- The live contact of a solar plug: 30 A DC, with under 0.1 W lost in its own metal.
- Datum: its tip; distances run back from it.
- Partner: a sprung socket that slides over a 4.0 ±0.05 mm round pin and pushes it back with up to 30 N.
- Connector body: a 4.2 mm guide hole from 9.5 to 12.6, then a 45° cone opening to 5.8 mm, which must stop the pin going forward. The pin is pushed in from the rear and has to find the hole by itself.
- Catch: a band with a 6.2 mm opening from 22.2 to 24.4, and four springs from it whose tips lie at 15.4. Free, they close to about 4.3 mm; they need a square edge to catch.
- Cable: 4 or 6 mm² of fine strands, crimped by hand tool. Room for its jacket starts at 29.4.
- Strip presses here can't coin solid shapes.
- Outdoors for 25 years; 2,000,000 a year.

Copper keeps the loss to about 0.04 W; brass, with four times the resistance, would miss the limit. The pin is cold-formed from 4.5 mm wire in three blows, since turning it from 5.6 mm bar would cut about half the copper away. Tin protects it outdoors.

The nose tapers from 4 to 2.2 mm over 1.6 mm, so it finds the guide hole. The collar is 5.6 mm across, with a 45° ramp in front that seats on the cone. Its rear face is square, 15 mm from the tip, and stands 0.5 mm above the 4.6 mm shank for the springs to catch, with 0.4 mm of play.

The crimp barrel is closed, 3.4 mm wide and 8 deep, under three diameters so that the punch survives. Strands of 6 mm² fill 66% of it. Its wall leaves 7.5 mm² of copper, 4 A/mm². Seven millimetres of solid shank separate barrel and collar, so crimping doesn't disturb the catch.

The part in OpenSCAD (millimetres):

```openscad
// Crimp pin.

$fn = 96;

LEAD = 0.3;
BLEND = 0.4;
PIN_D = 4;
PIN_L = 30;
NOSE_D = 2.2;
NOSE_L = 1.6;
NOSE_R = 2;
COLLAR_D = 5.6;
COLLAR_FROM = 12.5;
COLLAR_TO = 15;
EDGE_R = 0.1;
SHANK_D = 4.6;
BARREL_D = 3.4;
BARREL_L = 8;
eps = 0.01;

function xy(p) = [p[0], p[1]];
function unit(v) = v / norm(v);

// Points of the arc that rounds corner p, between its neighbours a and b, by p[2].
function rounded(a, p, b) =
    let (
        u = unit(xy(a) - xy(p)),
        v = unit(xy(b) - xy(p)),
        half = acos(u * v) / 2,
        centre = xy(p) + unit(u + v) * p[2] / sin(half),
        start = xy(p) + u * p[2] / tan(half) - centre,
        from = atan2(start[1], start[0]),
        turn = sign(u[1] * v[0] - u[0] * v[1]) * (180 - 2 * half),
        steps = max(4, ceil($fn * abs(turn) / 360))
    )
    [for (i = [0 : steps]) centre + p[2] * [cos(from + turn * i / steps), sin(from + turn * i / steps)]];

// The face between the axis and a line of [x, radius] corners, to be revolved; a third number rounds its corner.
module half_section(corners) {
    last = len(corners) - 1;
    line = concat([[corners[0][0], 0]], corners, [[corners[last][0], 0]]);
    points = [
        for (i = [0 : len(line) - 1])
            each len(line[i]) == 3 ? rounded(line[i - 1], line[i], line[i + 1]) : [line[i]]
    ];
    polygon([for (p = points) [p[1], p[0]]]);
}

// Tapered nose, contact, a collar with a ramp in front and a square catch behind, shank and crimp barrel.
module pin_section() {
    pin_r = PIN_D / 2;
    collar_r = COLLAR_D / 2;
    shank_r = SHANK_D / 2;
    barrel_r = BARREL_D / 2;
    difference() {
        half_section([
            [0, NOSE_D / 2, BLEND],
            [-NOSE_L, pin_r, NOSE_R],
            [-COLLAR_FROM, pin_r, LEAD],
            [pin_r - collar_r - COLLAR_FROM, collar_r, BLEND],
            [-COLLAR_TO, collar_r, EDGE_R],
            [-COLLAR_TO, shank_r, EDGE_R],
            [-PIN_L, shank_r, EDGE_R]
        ]);
        half_section([
            [-PIN_L - eps, barrel_r + LEAD],
            [-PIN_L, barrel_r + LEAD],
            [2 * LEAD - PIN_L, barrel_r],
            [BARREL_L - PIN_L, barrel_r, BLEND]
        ]);
    }
}

rotate([0, 90, 0])
    rotate_extrude()
        pin_section();
```
